In a telescopic boom, nylon slide pads guide the inner box sideways in the outer one, and the long cylinder inside the inner box. This part fills the space behind a pad and sets the play.

The gap between the boxes is 45 by design. The pad is 39.5 thick, 140 wide and 300 long, and the play should be 1.5. Two M16 bolts, 55 long, on the pad's long centre line and 140 apart, come through the steel wall, which is at least 15 thick, and screw into the pad. A pad presses with up to about 60 kN, and it slides back and forth, so this part must not creep out.

Welded boxes stray by several millimetres, and pads wear, so fitters will want other thicknesses of the same shape. It sits outdoors, in grease and rain. Twelve in each machine, 4,800 a year.

45 − 39.5 − 1.5 leaves 4, so that is the thickness for a boom that comes out as designed. For one that strays, the same outline is cut from thinner or thicker sheet. Behind a thinner one the bolts reach deeper into the pad. Through a wall of 15, their tips stay 3.5 below the sliding face with a thickness of 4, but only 0.5 with 1, and a little wear would let them score the steel. So with anything thinner than 4, a 3 mm washer goes under each bolt's head. It stays there when the pad wears and gets a thicker sheet behind it: without it, a pad that has worn by 3 and has 4 behind it instead of 1 would again have the tips only 0.5 below its face.

It covers the pad's whole back, 140 by 300. A smaller piece would leave the nylon hanging over an edge, where it would bend and wear unevenly. Over the full face 60 kN is only 1.4 MPa.

The two holes are closed and measure 17.5. Open slots would let a fitter change it without taking the bolts out, but the pad's sliding could then work it loose. Closed holes keep it captive for as long as the bolts are in.

Steel doesn't creep under the pad as plastic would. S355 sheet is cut by laser without a tool, which suits a part that comes in several thicknesses, and zinc keeps rust from swelling the stack.

The part in CadQuery (millimetres):

```python
"""Side shim."""

import cadquery as cq

CLEAR = {3: 3.2, 4: 4.5, 6: 6.6, 8: 9, 10: 11, 12: 13.5, 16: 17.5, 20: 22, 24: 25}

PAD_SHIM_T = 4
PAD_SIZE = (140, 300)
PAD_BOLTS = (70, -70)

# Sets the boom's side play, and the cylinder's in its guide
result = (
    cq.Workplane("XY")
    .rect(*PAD_SIZE)
    .pushPoints([(0, v) for v in PAD_BOLTS])
    .circle(CLEAR[16] / 2)
    .extrude(PAD_SHIM_T)
)
```
